- Tread for one link of a small robot's track; it is all that touches the ground.
- It sits on the link's flat outer face, 43 mm wide and 25 mm long in the running direction. The face has two blind holes, 3.1 mm across and 2.2 mm deep, 12 mm either side of its centre.
- The ground lies 6 mm from that face.
- The hinges to the next links lie 16 mm before and behind the centre, 1 mm from the face on the side away from the ground. Links can fold toward the ground side by 30 degrees.
- Load: up to 130 N down on one pad, and about 90 N sideways in a turn.
- Smooth floors, rubble, water and grit.
- 8,000 a year.

Grip on smooth and wet floors calls for a soft, tough material, so the pad is natural rubber. At 8,000 a year a press mould pays, and every block and peg draws straight out of it.

A 2 mm base covers the link's width but only 22 mm of its length. That leaves 10 mm to the next pad. Folding by 30 degrees closes 2 × 7 × tan 15° = 3.8 mm of it at ground level, so the pads never touch.

Blocks 4 mm high stand on the base: two angled ones at the sides and a V in the middle, with open channels between them for grit. They cover a little under 400 mm², so 130 N presses with about 0.35 N/mm². Cross grooves, 1 mm wide and deep, add edges that bite in the running direction.

Two 3 mm pegs fill the link's holes. They place the pad while its glue sets and help to hold it in a turn.

CAD program (build123d, mm):

```python
"""Track pad, drawn with the tread up: z = 0 is the link's face, and y is the running direction. LINK_TOP, PAD_TOP and TREAD_TOP are heights over the hinges."""

from build123d import *

LINK_W, STUB_W = 21.5, 30  # half the width of the link's face, and half the length of the cuts for the cross grooves
LINK_TOP = 1
PAD_TOP = 3
TREAD_TOP = 7
PEG_D, PEG_H, PEG_X = 3, 2, 12
PAD_HALF = 11
SIDE_BLOCK = [(20, 11), (16, 11), (16, 8.5), (13.5, 6.5), (8, 11), (4.5, 11), (4.5, 7), (15, -1.5), (15.5, -11), (20, -11), (20, -5), (21.5, -5), (21.5, 0), (20, 0)]
CENTRE_BLOCK = [(0, -2), (3, -2), (10, -8.5), (10, -11), (3.5, -11), (0, -8)]
SIPES, SIPE_W, SIPE_DEPTH = (-6.5, -4, 1, 3.5, 8.8), 1, 1
UP, DOWN = (Align.CENTER, Align.CENTER, Align.MIN), (Align.CENTER, Align.CENTER, Align.MAX)
CUT = Mode.SUBTRACT


def both_sides(half):
    """An outline's right half, completed by its mirror image."""
    return half + [(-x, y) for x, y in reversed(half) if x]


def outline(points, plane=Plane.XY):
    face = Face(Wire.make_polygon([plane.from_local_coords(p) for p in points]))
    return face if face.normal_at().dot(plane.z_dir) > 0 else -face


def discs(points, d, plane=Plane.XY):
    return [Face(Wire.make_circle(d / 2, Plane(plane.from_local_coords(p), plane.x_dir, plane.z_dir))) for p in points]


blocks = [SIDE_BLOCK, [(-x, y) for x, y in SIDE_BLOCK], both_sides(CENTRE_BLOCK)]
with BuildPart() as pad:
    Box(2 * LINK_W, 2 * PAD_HALF, PAD_TOP - LINK_TOP, align=UP)
    extrude([outline(block) for block in blocks], TREAD_TOP - LINK_TOP)
    with Locations(*[(0, y, TREAD_TOP - LINK_TOP) for y in SIPES]):
        Box(2 * STUB_W, SIPE_W, SIPE_DEPTH, align=DOWN, mode=CUT)
    extrude(discs([(-PEG_X, 0), (PEG_X, 0)], PEG_D), -PEG_H)

result = pad.part
```
